- Job: close the end of a control cabinet towards the robot's column, and let the cables through.
- Datum: middle of the cabinet's width, at deck level. The side walls' inner faces lie 158 to each side; the roof's underside is 1,018 up.
- A 160 square column stands 31 behind, centred. The arm's supply leads enter it through a 25 mm port, 410 up.
- Two 4 mm control leads go on past the column to the air cabinet.
- Leads are protected by rubber grommets that fit a 30 mm hole and are 37 across.
- No load but its own weight; indoor dust. One per station, 200 a year.

This is a partition, so a flat sheet does: 316 x 1,018 in 2 mm DC01, laser cut, with no bends. It fills the section between the walls and is welded to them and to the roof, which also keeps the cabinet square.

Only the holes need thought. The first, 30 mm, is on the centre line 410 up, level with the column's port, so the stiff supply leads run straight across the 31 mm gap.

The control leads must miss the column, whose side is 80 from the middle. I put their hole 120 out at the same height. The grommet's rim then clears the column's side by 21.5 and the cabinet wall by 19.5, so it can be pressed in by hand.

CAD program (CadQuery, mm):

```python
"""Bulkhead. x runs across the cabinet from its middle, y up and z toward the column; y = 0 lies 150 under the deck, so heights here are 150 more than in the brief."""

import cadquery as cq

DECK_Z = 150
PORT_Z = 560
SHEET = 2
CAB_W = 320
CAB_TOP = 1170
GROMMET_HOLE = 30
HEAD_Z = CAB_TOP - SHEET
BULKHEAD_PORTS = (0, 120)

result = (
    cq.Workplane("XY")
    .center(0, (DECK_Z + HEAD_Z) / 2)
    .rect(CAB_W - 2 * SHEET, HEAD_Z - DECK_Z)
    .extrude(SHEET)
    .workplane(origin=(0, 0, 0))
    .pushPoints([(y, PORT_Z) for y in BULKHEAD_PORTS])
    .circle(GROMMET_HOLE / 2)
    .cutThruAll()
)
```
